Operators read the battery meter through the clear dome of our floating ball, so it has to lean towards them. Design its stand.

Datum is a point on the deck, x aft, with angles anticlockwise from x. Two M3 screws come up through the 3 mm deck, 12 mm to each side of the datum along the 135° line. At right angles to that line the deck is free for 13 mm outwards.

The meter's back, 44 × 40 mm, has its centre at (19, 3, 45) mm. It leans 50° from level and faces the 250° direction, then is turned 35° anticlockwise in its own plane. It has two M3 threads, 26 mm apart, 8 mm above its middle. It weighs 24 g.

The ball rocks and may roll over. One per ball, 20 a year.

The compound angle settles the process. A sheet bracket would need awkward bends, while a PA12 print takes the angle for nothing and needs no tool at 20 a year.

The foot is a 36 × 14 mm slot shape along the 135° line, 7 mm thick. It reaches 7 mm towards the deck's edge, where 13 mm are free. The screws come from below, so heat-set M3 inserts, 4 mm long, give them metal threads.

A post leans from the foot to the meter. Its ends are 12 mm circles, one flat on the deck and one in the pad's plane, so square to its length it thins from about 11 mm at the foot to about 6 mm at the pad. Its load is tiny: with the ball on its side, 24 g at 50 mm above the deck is 12 N mm, which is about 0.3 MPa even at the thin end.

At the top a 38 × 30 mm pad, 3 mm thick, lies flat on the meter's back and stays hidden behind it. The post meets the pad 4 mm off its middle, on the side away from the two screw holes, so a key can reach the screws from behind.

The part in build123d (millimetres):

```python
"""Meter stand."""

import math
from build123d import *

CLEAR = {2: 2.4, 3: 3.4, 4: 4.5, 5: 5.5, 6: 6.6}
INSERT_D, INSERT_L = 4, 4  # M3 heat-set insert
HULL_T = 3
KEEL_T = 8
BALLAST_T = 5
BALLAST_CAP_T = 8
POST_H = 30
BALLAST_Z = HULL_T + KEEL_T
POST_Z = BALLAST_Z + 2 * BALLAST_T + BALLAST_CAP_T
DECK_T = 3
DECK_Z = POST_Z + POST_H
DECK_TOP = DECK_Z + DECK_T
METER, METER_PLACE = (44, 40, 16), Pos(102, 81, 107) * Rot(0, 0, -20) * Rot(50, 0, 0) * Rot(0, 0, 35)
STAND_AT, STAND_FOOT, STAND_T, STAND_SCREWS, STAND_POST_D, METER_SCREWS = (83, 78), (36, 12, 7), 3, 24, 12, 26
LOW = (Align.CENTER, Align.CENTER, Align.MIN)


def sin(angle):
    return math.sin(math.radians(angle))


def cos(angle):
    return math.cos(math.radians(angle))


def polar(r, angle):
    return r * cos(angle), r * sin(angle)


STAND_FEET = [polar(side * STAND_SCREWS / 2, 135) for side in (-1, 1)]
METER_HOLES = [(-METER_SCREWS / 2, 8), (METER_SCREWS / 2, 8)]

pad = Pos(-STAND_AT[0], -STAND_AT[1], -DECK_TOP) * METER_PLACE
with BuildPart() as stand:
    with BuildSketch():
        Circle(STAND_POST_D / 2)
    with BuildSketch(Plane(pad * Pos(0, -4, -STAND_T / 2))):
        Circle(STAND_POST_D / 2)
    loft()
    with BuildSketch():
        SlotOverall(STAND_FOOT[0], STAND_FOOT[1] + 2, rotation=135)
    extrude(amount=STAND_FOOT[2])
    with Locations(*STAND_FEET):
        Cylinder(INSERT_D / 2, INSERT_L + 1.7, align=LOW, mode=Mode.SUBTRACT)
    with BuildSketch(Plane(pad)):
        RectangleRounded(METER[0] - 6, METER[1] - 10, 4)
        with Locations(*METER_HOLES):
            Circle(CLEAR[3] / 2, mode=Mode.SUBTRACT)
    extrude(amount=-STAND_T)

result = stand.part
```
